This panel closes the back of a walking robot's controller box, 300 wide, and carries what the user connects and presses there. Places are (x, z), x from the middle toward the robot's left and z from the floor: M3 threads in the frame at x ±142 and z 747, 817 and 887; a 60 mm fan inside at (85, 850) with M3 inserts at ±25; a stop switch outside at (-105, 845), with M3 inserts 12 to each side and an 8 mm lead bush; an M16 tether gland at (-40, 800); and an M14 network socket at (-70, 800). The box runs from z 733 to 903, its base and lid close the lowest 5 and topmost 6 mm, and two panels a year are wanted.

Nothing here needs a bend: the base and lid close the edges, and the frame gives six screws. So the panel is a flat 300 × 159 sheet of 5052-H32, 1.2 thick, cut by laser in one go and powder coated. It comes off with its fittings by six screws.

Round holes have 0.3 over the gland, socket and lead bush, so that the paint doesn't stop them. Screw holes are 3.4.

Air for the fan passes through seven upright slots, 4 wide and 7 apart, from 28 long at the edge to 48 in the middle. They follow the fan's round opening, keep fingers off the blades, and open about 1,080 mm². The 3 mm bars between them keep the sheet stiff where the fan hangs. The stop switch is held by two screws, one to each side of its lead.

The model, in OpenSCAD:

```openscad
// Rear panel, drawn flat as seen from inside the box: x is toward the robot's left, y is the height from the floor,
// and z points into the box from the outer face at z = 0.

$fn = 96;
eps = 0.01;

CLEAR_3 = 3.4;
BOX_W = 300;
BOX_H = 170;
BOX_Z = 733;
BOX_TOP = BOX_Z + BOX_H;
SHEET = 1.2;
PANEL_LOW = BOX_Z + 5;
PANEL_HIGH = BOX_TOP - 6;
PANEL_X = 142;
PANEL_ZS = [747, 817, 887];
PANEL_CORNER = 1;
VENT_W = 4;
LAN_D = 14;
FAN = [85, 850];
FAN_SCREW = 25;
GRILLE = [for (x = [-21:7:21]) [x, 2 * round(sqrt(27 * 27 - x * x)) - 6]];  // slots: place and length
STOP_BUTTON = [-105, 845];
STOP_LEAD_D = 8;
STOP_SCREWS = [[-12, 0], [12, 0]];
GLAND = [-40, 800];
GLAND_D = 16;
LAN_SOCKET = [-70, 800];

function grid(xs, ys) = [for (x = xs, y = ys) [x, y]];
function moved(spots, by) = [for (spot = spots) spot + by];

PANEL_SCREWS = grid([-PANEL_X, PANEL_X], PANEL_ZS);
FAN_SCREWS = moved(grid([-FAN_SCREW, FAN_SCREW], [-FAN_SCREW, FAN_SCREW]), FAN);

module panel(x0, x1, y0, y1, r) {
    offset(r = r) offset(delta = -r)
        translate([x0, y0]) square([x1 - x0, y1 - y0]);
}

module slot(a, b, width) {
    hull()
        for (end = [a, b])
            translate(end) circle(d = width);
}

module drilled(spots, d) {
    for (spot = spots)
        translate([spot[0], spot[1], -eps]) cylinder(d = d, h = SHEET + 2 * eps);
}

difference() {
    linear_extrude(SHEET)
        panel(-BOX_W / 2, BOX_W / 2, PANEL_LOW, PANEL_HIGH, PANEL_CORNER);

    drilled(concat(PANEL_SCREWS, FAN_SCREWS, moved(STOP_SCREWS, STOP_BUTTON)), CLEAR_3);
    drilled([STOP_BUTTON], STOP_LEAD_D + 0.3);
    drilled([GLAND], GLAND_D + 0.3);
    drilled([LAN_SOCKET], LAN_D + 0.3);

    translate([0, 0, -eps])
        linear_extrude(SHEET + 2 * eps)
            for (vent = GRILLE) {
                reach = (vent[1] - VENT_W) / 2;
                slot(FAN + [vent[0], -reach], FAN + [vent[0], reach], VENT_W);
            }
}
```
